Three corners of a robot's cargo bay need an upright that holds the roof plate 396 mm above the floor plate and stiffens the 2 mm side wall. From the floor plate's top, the wall's 5.5 mm holes for M5 screws are 31, 227 and 366 mm up on the upright's centre line; both plates have 9 mm holes for M8 screws on its axis; and 331 mm up an M4 screw must pass fore and aft through the front uprights with sideways freedom, and be reached by a screwdriver through the rear one. Shelf, goods and electronics put some 150 N on each when the robot strikes a sill, and 150 are wanted a year.

150 N is nothing for any bar, so the joints decide. I take 20 mm square 6061 bar, sawn to 396 mm: 150 / 400 = 0.4 MPa.

- **Why 20 mm:** an M8 thread in the end leaves 6 mm of wall, and a flat side seats the wall panel. A round bar would need flats.
- **Ends:** M8, threaded 19 mm deep, one screw through each plate.
- **Wall screws:** three M5 threads right through, at 31, 227 and 366 mm. Tapped through, they need no depth control and the post fits either side of the bay.
- **Cross hole:** 6 mm, 331 mm up, at right angles to the others. It gives an M4 screw 1 mm of freedom each way in a front post, and lets a slim driver through in the rear one. So all three are one part.

It stays hidden and dry, and is left bare.

CAD program (build123d, mm):

```python
"""Post. Heights count from the ground: the floor plate's top is at z = 389."""

from build123d import *

WALL = 3  # formed shells and printed panels
DECK_Z = 300
UP = (0, 0, 1)
DOWN = (0, 0, -1)
AFT = (1, 0, 0)
FORE = (-1, 0, 0)
RIGHT = (0, 1, 0)
SIDES = (-1, 1)
PITCH = {3: 0.5, 4: 0.7, 5: 0.8, 6: 1, 8: 1.25}
CLEAR = {3: 3.4, 4: 4.5, 5: 5.5, 6: 6.6, 8: 9}  # ISO 273 clearance holes
FLOAT_HOLE = 6  # for an M4 screw under a large washer, where a formed shell meets the frame
END_THREAD = 19
PLATE_T = 4
PANEL_T = 2
BAY_Z = (389, 785)
BAY_HALF = 163
POSTS_X = (-140, 110)
POST_W = 20
WALL_SCREWS = (420, 616, 755)
FACE_LUG_Z = 720
HINGE_Z = 576
ON_FOOT = (Align.CENTER, Align.CENTER, Align.MIN)


def at(x, y, z, way=UP):
    """A place whose z axis points this way: out of a hole, or toward a screw's head."""
    return Plane((x, y, z), z_dir=way).location


def block(x, y, z, mode=Mode.ADD):
    """A box between three pairs of limits."""
    with Locations((sum(x) / 2, sum(y) / 2, sum(z) / 2)):
        Box(abs(x[1] - x[0]), abs(y[1] - y[0]), abs(z[1] - z[0]), mode=mode)


def rod(d, low, high, mode=Mode.ADD):
    with Locations((0, 0, low)):
        Cylinder(d / 2, high - low, align=ON_FOOT, mode=mode)


def drill(places, d, depth):
    with Locations(*places):
        rod(d, -depth, 0, Mode.SUBTRACT)


def tap(places, size, depth):
    """Blind tapped holes: the pilot goes three pitches past the thread."""
    drill(places, size, depth)
    drill(places, round(size - PITCH[size], 1), depth + 3 * PITCH[size])


DECK_TOP = DECK_Z - WALL
BAY_OUT = BAY_HALF + PANEL_T
HINGE_BOLTS = [at(POSTS_X[1] + POST_W / 2, BAY_OUT + POST_W / 2, HINGE_Z + side * 13.5, FORE) for side in SIDES]
RISER_H = BAY_Z[0] - PLATE_T - DECK_TOP
RISER_HOLES, POST_ENDS = ([at(0, 0, low, DOWN), at(0, 0, high)] for low, high in ((0, RISER_H), BAY_Z))
POST_HOLES = [at(0, POST_W / 2, z, RIGHT) for z in WALL_SCREWS]
hinge = False

with BuildPart() as post:
    block((-POST_W / 2, POST_W / 2), (-POST_W / 2, POST_W / 2), BAY_Z)
    tap(POST_ENDS, 8, END_THREAD)
    drill(POST_HOLES, 5, POST_W)
    drill([at(POST_W / 2, 0, FACE_LUG_Z, AFT)], FLOAT_HOLE, POST_W)  # for the M4 screw in a front post, or in a rear post for its driver
    if hinge:
        drill([at(POST_W / 2, 0, bolt.position.Z, AFT) for bolt in HINGE_BOLTS], CLEAR[5], POST_W)

result = post.part
```
